Water leaves a fire nozzle as a hollow cone that spreads at 45°, from a ring up to 64 mm across. This part slides on the barrel and either gathers the cone into a jet or lets it spread as fog. Distances are from the barrel's mouth. The barrel is 69.9 mm in diameter back to a shoulder at 117 mm, and an O-ring sits in it at 43 mm. A drive ring, 84 mm bore and 20 mm thick, grips the part's rear end, with its back face at 97 mm in the middle setting. From there the part moves 20 mm back and 5 mm forward. The actuator pushes the ring with 400 N, 68 mm off the axis. The water may carry grit. One per robot, 30 a year.

The sleeve is round throughout, so it is turned from 6061. Hard anodising gives the bore a surface that slides on the barrel and that grit scores far less than bare aluminium, though quartz sand is harder and can still scratch it.

Its length comes from the two ends of travel. It is 118 mm long, so at the middle setting its front stands 21 mm ahead of the mouth, and fully forward 26 mm. The cone strikes the straight 70 mm bore there and is turned into a jet. Fully back, the front is only 1 mm ahead. The last 6 mm flare to 82 mm, so the cone leaves without touching. The O-ring stays covered at both ends.

The actuator pushes off centre, with 400 N × 68 mm = 27 N m. Even fully forward the sleeve keeps 92 mm on the barrel, so its ends press with only about 300 N and it does not jam.

The rear 20 mm are turned to 84.08 mm, a press fit in the drive ring. The 92 mm body ahead of the ring takes the push.

The part in CadQuery (millimetres):

```python
"""Nozzle sleeve, drawn in its middle setting. z runs forward along the jet; the barrel's mouth is at z = 335."""

import cadquery as cq

SLEEVE_Z = (238, 356)
YOKE_BORE = 84
YOKE_T = 20

z0, z1 = SLEEVE_Z
yoke_r = (YOKE_BORE + 0.08) / 2

# forward it gathers the cone of water into a jet; back it lets it spread as fog
sleeve = (
    cq.Workplane("XZ")
    .polyline(
        [
            (70 / 2, z0 + 1),
            (70 / 2 + 1, z0),
            (yoke_r - 0.8, z0),
            (yoke_r, z0 + 0.8),
            (yoke_r, z0 + YOKE_T),
            (92 / 2, z0 + YOKE_T),
            (92 / 2, z1 - 2),
            (92 / 2 - 2, z1),
            (82 / 2, z1),
            (70 / 2, z1 - 6),
        ]
    )
    .close()
    .revolve(360, (0, 0), (0, 1))
)

result = sleeve
```
